We need the roof of a cake-cutting machine's chamber. It keeps arms out of the moving gantry from above and lets light in.

Take the middle of the machine's front as datum, with y running back. The roof lies on a flat frame 1,200 wide and 1,360 deep, and must not overhang it. The side rails are 63.5 wide on x ±568.25, with M5 threads at y 100, 680 and 1,260. A 32 mm crossbar at y 176 and a 63.5 mm rail at y 1,328 lie level with them. A clear 6 mm shield, 1,000 wide, will be cemented under the front edge with its face at y 2.

Moving parts pass 30 below the frame's top. The roof carries only itself and the shield. The room may be 20 K warmer or colder than on the day of fitting. It is wiped with neutral cleaner. We build 40 a year.

The roof has to be clear, must not shatter over food and must take cement, so I use polycarbonate sheet. Glass would be heavier and could break into the cake.

At 6 mm, the field between rails and crossbar is about 1,073 x 1,105 mm and carried on all four sides. It sags 0.00406 q a⁴ / D, about 8 mm under its own weight, against 30 mm of room.

The sheet is 1,180 x 1,348 mm, which leaves its edges inside the frame, and the corners are rounded to 10 mm. Its front edge lies at y 2, flush with the shield.

The six holes are 7 mm for M5 screws. Polycarbonate grows about 0.05 mm per metre and kelvin more than steel. The corner holes are 812 mm from the middle, so 20 K moves them 0.8 mm, and they have 1 mm. A router cuts outline and holes in one clamping, with no tooling to pay for.

CAD program (OpenSCAD, mm):

```openscad
// Top guard. Its front edge is y = 0, which is y 2 from the machine's front; z = 0 is its underside, on the frame.

$fn = 96;

SIDES = [-1, 1];
POST = 63.5;
HALF_W = 600;
DEPTH = 1360;
POST_X = HALF_W - POST / 2;
MID_Y = DEPTH / 2;
GUARD_T = 6;
GUARD_Y = [2, DEPTH];
GUARD_SCREW_YS = [100, MID_Y, DEPTH - 100];
eps = 0.01;

// A rectangle between limits, with round corners.
module panel(u, v, radius) {
    translate([u[0] + radius, v[0] + radius])
        offset(r = radius)
            square([u[1] - u[0] - 2 * radius, v[1] - v[0] - 2 * radius]);
}

difference() {
    linear_extrude(height = GUARD_T)
        panel([-HALF_W + 10, HALF_W - 10], [0, GUARD_Y[1] - GUARD_Y[0] - 10], 10);

    for (side = SIDES, y = GUARD_SCREW_YS)
        translate([side * POST_X, y - GUARD_Y[0], -eps])
            cylinder(d = 7, h = GUARD_T + 2 * eps);
}
```
